- One side of the hollow upper link of a force-feedback arm. Datum: shoulder axis at the seam; x to the elbow axis at 133, y away from the seam.
- Outer half: spigots 7.4 mm, 3.5 high, at x 41 and 115.5, with 2.2 mm screws through them; along each edge, notches 9.96 long and 4.4 deep at x 0, 81, 98 and 115.
- Bearings: 19 x 6 mm at the shoulder from y 8.5; 21 x 5 mm at the elbow from y 3.
- Turret plate, y 16.5 to 22.5, with a 25 mm boss round the axis: its lower edges, 21 to 30 mm from the axis, must stop the link 2° above level and 102° below.
- Forearm's face at y 9.5, with two opposite arc pockets, radius 9.2 to 13.8, 4.4 mm deep and 148° long, for elbow stops.
- On this half's face at y 9: a 1.2 mm inlay from x 46 to 120, with an oval eye of 36 x 9 mm at x 91 that goes right through the link; and a shroud, held by the screw at x 41.
- Inside: a rope on 20 mm pulleys, with a 6 mm spring in its upper span and a turnbuckle in its lower one, reached from below at x 28 to 48; and a 1.2 mm lead.
- 60 N tug at the wrist, 253 mm out; 8 N m of twist.
- 60 a year.

Twist is the danger: two loose halves act as an open channel, while joined edges make a tube. So eight keys, 10 mm long and 4 mm high, stand in the notches 0.04 mm tight. With 8 N m on a closed section of about 480 mm², the seam carries 8.3 N/mm, or some 280 N for each key.

I sinter the body in PA12, with a 2.6 mm side wall, of which the inlay's seat leaves 1.4 mm, and an elbow end that is solid but for the rope's way and the end of the eye. In the 1.4 mm, the twist's 8.3 N/mm make 6 MPa of shear, which PA12 bears. The bearing seats, the spigots' sockets and the keys are then milled in one set-up, since they must agree.

A lug reaches in under the turret plate and stops the shoulder at both ends: 60 x 253 / 25.5 = 595 N on about 50 mm², or 12 MPa. Two opposite lugs stop the elbow together, so they load its bearings with nothing. Each takes about 350 N on 16 mm², or 22 MPa.

CAD program (CadQuery, mm):

```python
"""Link inner half."""

import math
import cadquery as cq

SIDES = (-1, 1)  # lower and upper edge, or low and high end of a range
CLEAR = {2.2: 2.5, 2.5: 2.9, 2.9: 3.2, 3: 3.4, 4: 4.5, 5: 5.5, 6: 6.6, 8: 9, 12: 13}  # clearance holes

LINK = 133
SHOULDER = 15
RANGES = {"shoulder": (-15, 85)}
OVERRUN = 2  # a driven axis meets its stop this far past its range
B6801 = (12, 21, 5, 14.9)
B698 = (8, 19, 6, 11.5)
HUB_BEARINGS = (-36.5, -11)
ELBOW_BEARINGS = (-27.5, -16.5)
SPINE = 3
HUB_BOSS_R, SHOULDER_STOP = 12.5, (21, 30)  # radius of the turret's boss; the radii between which the link's lug meets the turret plate
SEAT_PLAY = 0.05
LINK_Y, LINK_SPLIT, LINK_WALL, HUB_R, ELBOW_R, PULLEY_R = (-30.5, -10.5), -19.5, 2.6, 19, 15, 10
LINK_EYE, LINK_INLAY, INLAY_T = (91, 36, 9), [(46, -13, 2), (120, -9.8, 9.5), (120, 9.8, 9.5), (46, 13, 2)], 1.2
LINK_SCREWS, SPIGOT_D, SPIGOT_L, LINK_LEAD = [(41, 0), (115.5, 0)], 7.4, 3.5, (24, 6)  # a spigot stands round each screw
SOCKET_D, SOCKET_L = SPIGOT_D + 0.2, SPIGOT_L + 0.4  # of the spigots
ROPE_WAY, KEYED_FROM = 11.4, 71  # half the width of the transfer rope's way; the link's walls come in to it beyond the travel of the rope's spring
KNUCKLE_FROM = 100  # from here on the link is solid, but for the rope's way
LINK_KEYS = [(0, 12, 17), (81, ROPE_WAY, 14.9), (98, ROPE_WAY, 14.4), (115, ROPE_WAY, 13.9)]  # x, inner and outer z of the keys in each edge of the link's seam
KEY_L = 10
KEY_H = 4
KEY_CORNER = 1.2
ELBOW_LUG, ELBOW_LUG_HALF, ELBOW_LUG_AT, ELBOW_LUG_END = (9.5, 13.5), 22, (-90, 90), -6  # radii, half angle, places and y of the two lugs that stop the elbow
LINK_WINDOW = (28, 48, 8)

PULLEY_Y = (ELBOW_BEARINGS[0] + B6801[2], ELBOW_BEARINGS[1])
LINK_SEATS = [(0, B698, HUB_BEARINGS), (LINK, B6801, ELBOW_BEARINGS)]
LINK_SCREW_SEATS = (LINK_Y[1] + 2, LINK_Y[1] - 3.2)


def across(points, y0, y1):
    """An outline in x and z, extruded along y."""
    return cq.Workplane("XZ", origin=(0, y1, 0)).polyline(points).close().extrude(y1 - y0)


def pins(places, diameter, y0, y1):
    """Cylinders along y, placed in x and z."""
    return cq.Workplane("XZ", origin=(0, y1, 0)).pushPoints(places).circle(diameter / 2).extrude(y1 - y0)


def oval(x, length, height, y0, y1):
    return cq.Workplane("XZ", origin=(x, y1, 0)).ellipse(length / 2, height / 2).extrude(y1 - y0)


def sector(inner, outer, first, last, x, y0, y1):
    """Part of a ring, between two angles."""
    def at(radius, degrees):
        return radius * math.cos(math.radians(degrees)), radius * math.sin(math.radians(degrees))

    middle = (first + last) / 2
    return (
        cq.Workplane("XZ", origin=(x, y1, 0))
        .moveTo(*at(inner, first))
        .lineTo(*at(outer, first))
        .threePointArc(at(outer, middle), at(outer, last))
        .lineTo(*at(inner, last))
        .threePointArc(at(inner, middle), at(inner, first))
        .close()
        .extrude(y1 - y0)
    )


def lead_in(x, y, diameter):
    """A chamfer of 0.4 round the mouth of a bore."""
    return (
        cq.Workplane("XY", origin=(x, y, 0))
        .polyline([(0, 0), (diameter / 2 + 0.4, 0), (diameter / 2 - 1.4, 1.8), (0, 1.8)])
        .close()
        .revolve(360, (0, 0, 0), (0, 1, 0))
    )


def taper(r0, r1, length, y0, y1):
    """The outline round two circles, extruded along y."""
    s = (r0 - r1) / length
    c = math.sqrt(1 - s * s)
    return (
        cq.Workplane("XZ", origin=(0, y1, 0))
        .moveTo(r0 * s, -r0 * c)
        .lineTo(length + r1 * s, -r1 * c)
        .threePointArc((length + r1, 0), (length + r1 * s, r1 * c))
        .lineTo(r0 * s, r0 * c)
        .threePointArc((-r0, 0), (r0 * s, -r0 * c))
        .close()
        .extrude(y1 - y0)
    )


def link_body():
    clear = PULLEY_R + 1.6
    body = taper(HUB_R, ELBOW_R, LINK, LINK_SPLIT, LINK_Y[1]).faces(">Y").edges().fillet(3)

    # for the transfer rope and the wrist's wires
    edge = [(14, 15.4), (KEYED_FROM, 13.9), (KEYED_FROM, ROPE_WAY), (KNUCKLE_FROM, ROPE_WAY)]
    room = across([*((x, -z) for x, z in edge), *edge[::-1]], LINK_Y[0] + LINK_WALL, LINK_Y[1] - LINK_WALL)
    room = room.union(pins([(0, 0), (LINK, 0)], 2 * clear, *PULLEY_Y))
    room = room.union(across([(0, -ROPE_WAY), (LINK, -ROPE_WAY), (LINK, ROPE_WAY), (0, ROPE_WAY)], *PULLEY_Y))
    window = (  # the way to the rope's turnbuckle
        cq.Workplane("XY", origin=((LINK_WINDOW[0] + LINK_WINDOW[1]) / 2, LINK_SPLIT, -HUB_R))
        .box(LINK_WINDOW[1] - LINK_WINDOW[0], LINK_WINDOW[2], HUB_R - PULLEY_R, centered=(True, True, False))
        .edges("|Z")
        .fillet(2)
    )
    room = room.union(window)
    room = room.cut(oval(LINK_EYE[0], LINK_EYE[1] + 3, LINK_EYE[2] + 3, *LINK_Y))
    room = room.cut(pins(LINK_SCREWS, SPIGOT_D + 4, *LINK_Y))

    inlay = (  # seat of the inlay
        cq.Workplane("XZ", origin=(0, LINK_Y[1], 0))
        .polyline([point[:2] for point in LINK_INLAY])
        .close()
        .offset2D(0.2, "intersection")
        .extrude(INLAY_T)
        .edges("|Y and >X")
        .fillet(LINK_INLAY[1][2] + 0.2)
        .edges("|Y and <X")
        .fillet(LINK_INLAY[0][2] + 0.2)
    )
    return body.cut(room).cut(oval(*LINK_EYE, *LINK_Y)).cut(inlay)


def link_key(x, inner, outer):
    return (
        cq.Workplane("XY", origin=(x, LINK_SPLIT - KEY_H, inner))
        .box(KEY_L, KEY_H, outer - inner, centered=(True, False, False))
        .edges("|Y and >Z")
        .fillet(KEY_CORNER)
        .faces("<Y")
        .edges()
        .chamfer(0.4)
    )


def make_link_inner_half():
    """The elbow's two lugs meet their stops together, so that the bearings feel none of their 350 N; each is pressed with 22 MPa.
    Its keys stand in the outer half's notches without play, so that the two halves twist as one closed tube.
    Here y = 0 is the middle of the turret plate; the seam, which is the brief's y = 0, lies at y = -19.5."""
    low, high = (SHOULDER + end + s * OVERRUN for s, end in zip(SIDES, RANGES["shoulder"]))
    half = link_body()
    for x, inner, outer in LINK_KEYS:
        key = link_key(x, inner, outer)
        half = half.union(key).union(key.mirror("XY"))
    half = half.union(pins([(0, 0)], 2 * HUB_BOSS_R + 2, LINK_Y[1], -SPINE - 1))
    half = half.union(sector(HUB_BOSS_R + 0.5, SHOULDER_STOP[1], high - 180, low, 0, LINK_Y[1] - 3.5, SPINE - 0.5))
    for at in ELBOW_LUG_AT:
        half = half.union(sector(*ELBOW_LUG, at - ELBOW_LUG_HALF, at + ELBOW_LUG_HALF, LINK, LINK_Y[1] - 2, ELBOW_LUG_END))

    # The seats of both pairs of bearings.
    for x, (_, outside, width, _), (outer, inner) in LINK_SEATS:
        half = half.cut(pins([(x, 0)], outside + SEAT_PLAY, outer - 0.3, inner + width))
        half = half.cut(pins([(x, 0)], outside - 2.6, outer - 0.8, inner + width + 1))
        half = half.cut(lead_in(x, PULLEY_Y[1], outside + SEAT_PLAY))

    half = half.cut(pins(LINK_SCREWS, SOCKET_D, LINK_SPLIT, LINK_SPLIT + SOCKET_L))
    half = half.cut(pins(LINK_SCREWS, CLEAR[2.2], LINK_SPLIT, LINK_Y[1]))
    half = half.cut(pins(LINK_SCREWS[1:], 4.6, LINK_SCREW_SEATS[1], LINK_Y[1]))
    half = half.cut(pins([LINK_LEAD], 5, LINK_SPLIT, LINK_Y[1]))
    return half


result = make_link_inner_half()
```
